A hatch in the 1.9 mm aluminium roof of an outdoor robot needs support under the roof at its hinges and at its latches. One design should serve both places.

- The hatch opening is 321 mm wide.
- Hinge side: two hinges, each with two M4 screws from above, at 60 and 100 mm from the middle on both sides. The roof has the same four holes on the latch side, 14.5 mm from the opening's edge.
- Latch side: two bought quarter-turn latches, 60 mm from the middle and 37 mm from the row of roof holes, whose tongues reach 33 mm and close under an edge 20 mm below the roof's underside.
- Someone may push the open hatch past its end with 50 N, 240 mm from the hinge.
- On the hinge side, 28 mm posts stand 210 mm from the middle.
- Two pieces in all.

The latches decide the section. Their tongues need an edge 20 mm below the roof, and the hanging leg of a 20 × 20 × 4 angle is exactly that edge, so no separate keeper is needed. On the hinge side the same leg stiffens the sheet.

I saw it from 6063-T6 extrusion to 360 mm. That spans the 321 mm opening with about 20 mm at each end, and stays clear of the posts, which leave 392 mm between them.

Four M4 threads lie 14 mm from the corner, at 60 and 100 mm either side of the middle. On the latch side the hanging leg goes next to the opening, 23 mm from the latches' axes, where the tongues reach it. Pushing the open hatch too far gives 12 N m. Prying over the 7 mm between screw and leaf end, that pulls about 430 N on each screw, which 4 mm of aluminium thread holds easily.

The model, in build123d:

```python
"""Cross angle. It lies along z from one end, so that the hatch's middle is at z = 180; y = 0 is the roof's underside, and y points down."""

import math
from functools import cache
from build123d import *

ANGLE = 20
ANGLE_WALL = 4
HINGE_Y = 80
HINGE_PITCH = 40
CROSS_ANGLE_HALF = 180
SIDES = (-1, 1)  # left, right
Y = Vector(0, 1, 0)
Z = Vector(0, 0, 1)
UP = (Align.CENTER, Align.CENTER, Align.MIN)


def at(point, z=Z, x=None):
    """A place with its z axis, and if it matters its x axis."""
    return Location(Plane(origin=point, z_dir=z) if x is None else Plane(origin=point, x_dir=x, z_dir=z))


def outline(points, plane=Plane.XY):
    """A face through corners (u, v). A third size rounds the corner, or chamfers it if negative."""
    corners = []
    for before, here, after in zip([points[-1], *points], points, [*points[1:], points[0]]):
        p, size = Vector(here[:2]), here[2] if len(here) > 2 else 0
        a, b = (Vector(before[:2]) - p).normalized(), (Vector(after[:2]) - p).normalized()
        half = math.radians(a.get_angle(b)) / 2
        back = size / math.tan(half) if size > 0 else -size
        crest = p + (a + b).normalized() * (size / math.sin(half) - size) if size > 0 else None
        corners.append((p + a * back, crest, p + b * back))
    edges = []
    for (start, crest, end), following in zip(corners, [*corners[1:], corners[0]]):
        if (end - start).length > 1e-6:
            edges.append(Edge.make_line(start, end) if crest is None else Edge.make_three_point_arc(start, crest, end))
        if (following[0] - end).length > 1e-6:
            edges.append(Edge.make_line(end, following[0]))
    face = Face(Wire(edges))
    return plane * (face if face.normal_at().Z > 0 else -face)


def rods(points, along, d, length, mode=Mode.ADD):
    with Locations(*[at(p, along) for p in points]):
        Cylinder(d / 2, length, align=UP, mode=mode)


def holes(points, along, d, depth):
    rods(points, along, d, depth, Mode.SUBTRACT)


HINGE_ROW = [s * HINGE_Y + k * HINGE_PITCH / 2 for s in SIDES for k in SIDES]


def angle_bar(w, h, length):
    extrude(outline([(0, 0), (w, 0), (w, ANGLE_WALL), (ANGLE_WALL, ANGLE_WALL), (ANGLE_WALL, h), (0, h)]), length)


@cache
def make_cross_angle():
    with BuildPart() as bar:
        angle_bar(ANGLE, ANGLE, 2 * CROSS_ANGLE_HALF)
        holes([(ANGLE - 6, 0, y + CROSS_ANGLE_HALF) for y in HINGE_ROW], Y, 4, ANGLE_WALL)
    return bar.part


result = make_cross_angle()
```
